This panel closes the rear opening in the left side of a welded machine cabinet and frames a recess for an air regulator. 60 are needed a year.

Seen from outside, measured from the middle of the opening:
- The opening is 440 wide and 455 high, between 40 mm square steel tubes. The panel's face lies flush with the tubes' outer faces, and it is joined to the upper and lower tubes.
- A sheet-steel box, 218 x 200 inside and 80 deep, butts against the panel's back. Its middle lies 16 toward the machine's front and 50 below.
- An M16 cable gland sits 108 toward the front and 194 below. It is tightened from both sides.
- The panel carries the regulator (0.3 kg) and stands up to knocks from knees and trolleys.
- Indoor workshop air.

The panel has to fill a frame, stay flat and give the welder an edge. I cut it by laser from 1.5 mm DC01 and fold four 15 mm flanges inward. The flanges stiffen the face, and they lie along the tubes, where short stitch welds hold them. The corners stay open by 3.5 mm, so all four folds can be made without a corner tool. The part is coated after welding.

The panel measures 438 x 453. That gives a gap of 1 mm on each side, which the stitch welds bridge at the upper and lower tubes. At 440 x 455, the same as the opening, it would leave nothing for the tolerances of the folds and the welded tubes, and could jam in the frame.

The window is 218 x 200, the same as the box's inside, so no ledge is left in the recess. Its corners have a 2 mm radius.

The gland hole is 16.3 mm. About 36 mm of sheet remains between it and the window, and its centre is 31 mm from the lower flange, so a spanner fits on the gland from inside.

The part in CadQuery (millimetres):

```python
"""Pocket panel. From the middle of its outer face, x runs toward the machine's rear, y into the cabinet and z down."""

import cadquery as cq

SHEET = 1.5  # folded panels, doors and guards; the inside radius is the same
CAB_D = 1000
TUBE = 40
PAD_Z, PAD_T, DECK_Z, DECK_T = 100, 10, 650, 5
FRAME_H = DECK_Z - DECK_T - PAD_Z - PAD_T
OPEN_H = FRAME_H - 2 * TUBE
OPEN_SIDE = (CAB_D - 3 * TUBE) / 2
DOOR_LIP = 15
FRAME_GAP = 1  # to the tube on each side, for the tolerances of folds and frame
POCKET_AT = (-16, 50)
POCKET_W = 218
POCKET_H = 200
LEAD_HOLE = (-108, 194)


def bent(plane, width, depth, length):
    """A sheet on y = 0 with two flanges folded toward +y, centred along the plane's normal."""
    r = 2 * SHEET  # outside radius
    return (
        cq.Workplane(plane)
        .moveTo(-width / 2, depth)
        .vLineTo(r)
        .tangentArcPoint((r, -r))
        .hLineTo(width / 2 - r)
        .tangentArcPoint((r, r))
        .vLineTo(depth)
        .hLine(-SHEET)
        .vLineTo(r)
        .tangentArcPoint((-SHEET, -SHEET))
        .hLineTo(r - width / 2)
        .tangentArcPoint((-SHEET, SHEET))
        .vLineTo(depth)
        .close()
        .extrude(length / 2, both=True)
    )


def pan(w, h, depth):
    """A sheet on y = 0 with four flanges folded toward +y, and open corners."""
    notch = 2 * SHEET + 0.5
    return bent("XY", w, depth, h - 2 * notch).union(bent("ZY", h, depth, w - 2 * notch))


def make_pocket_panel():
    pocket = (
        cq.Workplane("XZ")
        .center(*POCKET_AT)
        .rect(POCKET_W, POCKET_H)
        .extrude(-SHEET)
        .edges("|Y")
        .fillet(2)
    )
    lead_hole = cq.Workplane("XZ").center(*LEAD_HOLE).circle(16.3 / 2).extrude(-SHEET)
    return (
        pan(OPEN_SIDE - 2 * FRAME_GAP, OPEN_H - 2 * FRAME_GAP, DOOR_LIP)
        .cut(pocket)
        .cut(lead_hole)
    )


result = make_pocket_panel()
```
